Crew members haul an underwater vehicle home by its tether. A 6 mm shackle joins the tether to the vehicle, and this part is what the shackle holds on to.

Interfaces, from the lower face of the bar it hangs under:
- The bar is 10 mm thick and 25 mm wide fore and aft, with one 8.5 mm hole. Above it go an M8 washer, 1.6 mm thick, and a lock nut 9.2 mm high.
- The shackle's pin is 6 mm thick and lies level, across the vehicle. The shackle's lugs are 12 mm round, with 13 mm between them.
- The shackle must swing freely on its pin.

Load: 490 N, from straight aft to straight up. It spends its life in sea water and mud. We need 60 a year.

Everything here but the pin's hole is round about one axis, so the part is turned from stainless 316 bar and cross-drilled in a jig.

The post is 12.5 mm thick, which leaves 0.5 mm between the shackle's lugs. The pin's hole is 7 mm, for a free swing. It lies 12 mm below the bar, so the 12 mm lugs clear the 3 mm collar by 3 mm. A larger drop would lengthen the lever. Above about 34 degrees the shackle's legs meet the bar's edge; a steeper haul is still to be tested.

An aft pull gives 490 x 12 = 5.9 N m at the bar. The 19 mm collar takes it: it could tip only if the nut's preload fell below 5,900/9.5 = 620 N, which a tightened M8 exceeds several times. In the post, just past the collar, bending is 490 x 9/192 = 23 MPa.

The M8 stud is 23 mm long: 10 for the bar, 10.8 for washer and nut, and 2.2 to spare.

The model, in CadQuery:

```python
"""Tether anchor. Hangs under the anchor bar; the shackle's pin goes through it.

Drawn upside down: z = 0 is the bar's lower face, and +Z points down from it.
"""

import cadquery as cq

ANCHOR_D = 12.5
ANCHOR_DROP = 12
ANCHOR_HOLE = 7
ANCHOR_STUD = 23

collar = 19

stud = cq.Workplane("XY").circle(8 / 2).extrude(-ANCHOR_STUD).faces("<Z").edges().chamfer(0.8)
flange = cq.Workplane("XY").circle(collar / 2).extrude(3).faces(">Z").edges().chamfer(0.5)
pin_hole = (
    cq.Workplane("XZ", origin=(0, 0, ANCHOR_DROP))
    .circle(ANCHOR_HOLE / 2)
    .extrude(ANCHOR_D, both=True)
)

post = (
    cq.Workplane("XY")
    .circle(ANCHOR_D / 2)
    .extrude(ANCHOR_DROP + 8)
    .faces(">Z")
    .edges()
    .chamfer(1.5)
    .union(flange)
    .union(stud)
    .cut(pin_hole)
)

result = post
```
